A welded sheet guard hangs on the side of a grinder's main plate at five points, and each point needs a small bracket: 1,500 a year. The guard weighs about 16 kg with the electrics on it.

Every bracket stands square on the inside of the guard's 3 mm sheet and lies flat against the main plate. It is held by an M6 cap screw whose axis is 18 mm from the sheet, under a washer 17 mm across and 3 mm thick. The screws' threads are fixed in the plate. After welding, the guard can be out of place by 2.5 mm in any direction and must still go on without filing.

Fit decides this part, not load: each lug carries about 30 N. It is a flat tab of 3 mm S235, the guard's own sheet, laser cut, tumbled and welded on by one edge.

The hole is 11 mm, so an M6 screw can sit 2.5 mm off centre in any direction. With the guard at that limit the 17 mm washer still covers the hole, by 0.5 mm at the narrowest place, and its 3 mm thickness bridges the opening.

The tab is 32 mm wide and 32 mm high, which leaves 10.5 mm of metal beside the hole and 8.5 mm above it. With the hole 18 mm from the sheet, the washer stays at least 7 mm away from it, even with the guard at its limit, and so clears the weld. The two free corners are rounded by 8 mm.

CAD program (CadQuery, mm):

```python
"""Lug."""

import cadquery as cq

SHEET = 3
FLOAT = 2.5
LUG = 32
LUG_HOLE = 18

lug = (
    cq.Workplane("XY")
    .box(LUG, LUG, SHEET, centered=(True, False, False))
    .edges("|Z and >Y")
    .fillet(8)
    .cut(
        cq.Workplane("XY")
        .center(0, LUG_HOLE)
        .circle((6 + 2 * FLOAT) / 2)
        .extrude(SHEET)
    )
)

result = lug
```
